This is the lower arm of a table-edge clamp. It holds the nut of the clamp screw and passes the screw's force into the clamp's upright.

The upright is a 35 × 2 mm square steel tube. Measure from its front face, towards the table. The screw's axis is vertical, 45.5 mm out. Its nut is a round steel bush, 15 mm in diameter and 22 mm long, to be welded into your piece. You may cut into the upright and weld to any of its walls. The space inside the upright at this level is free. The upright's lower end is open and lies 25 mm below the middle of the nut.

The screw pushes down with up to 3.3 kN. Nothing moves except the screw. The clamp lives among wet dogs and is coated after welding. Quantity: 3,000 a year.

The screw bends the jaw by 3,300 × 45.5 = 150 N m at the upright's face. A 22 × 3 mm square tube in S235 has 1,155 mm³, so the stress is 130 MPa, a little over half the yield. Its 22 mm height also matches the bush, which is then welded flush at top and bottom.

Welded to the front wall alone, the jaw would wrench that 2 mm sheet. So it runs 33 mm into the upright, up to the inside of the back wall, and the two walls share the moment as a couple. The weld at the back wall is laid through the upright's open lower end, 14 mm below the jaw.

The piece is 97 mm long. Its outer end lies 64 mm from the upright, which leaves 11 mm of tube beyond the hole. Sawing and one drilling in a jig make it. The 15.1 mm hole goes through both walls and gives the bush 0.1 mm to slip in before welding.

CAD program (OpenSCAD, mm):

```openscad
// Jaw.

$fn = 96;

SLEEVE = [35, 2, 4];
JAW = [22, 3, 4];
JAW_L = 64;
JAW_REACH = 45.5;
BUSH_D = 15;
JAW_IN = SLEEVE[0] - SLEEVE[1];  // the jaw passes through the front wall and is welded to the back wall too
WELD_GAP = 0.1;
eps = 0.01;

module rounded_square(side, r) {
    offset(r) square(side - 2 * r, center = true);
}

// square tube along +x
module square_tube(tube, length) {
    side = tube[0];
    wall = tube[1];
    r = tube[2];
    bore_side = side - 2 * wall;

    rotate([90, 0, 90])
        difference() {
            linear_extrude(length) rounded_square(side, r);
            translate([0, 0, -eps])
                linear_extrude(length + 2 * eps) rounded_square(bore_side, r - wall);
        }
}

module bush_hole() {
    translate([-JAW_REACH, 0, 0])
        cylinder(d = BUSH_D + WELD_GAP, h = 2 * JAW[0], center = true);
}

difference() {
    translate([-JAW_L, 0, 0]) square_tube(JAW, JAW_IN + JAW_L);
    bush_hole();
}
```
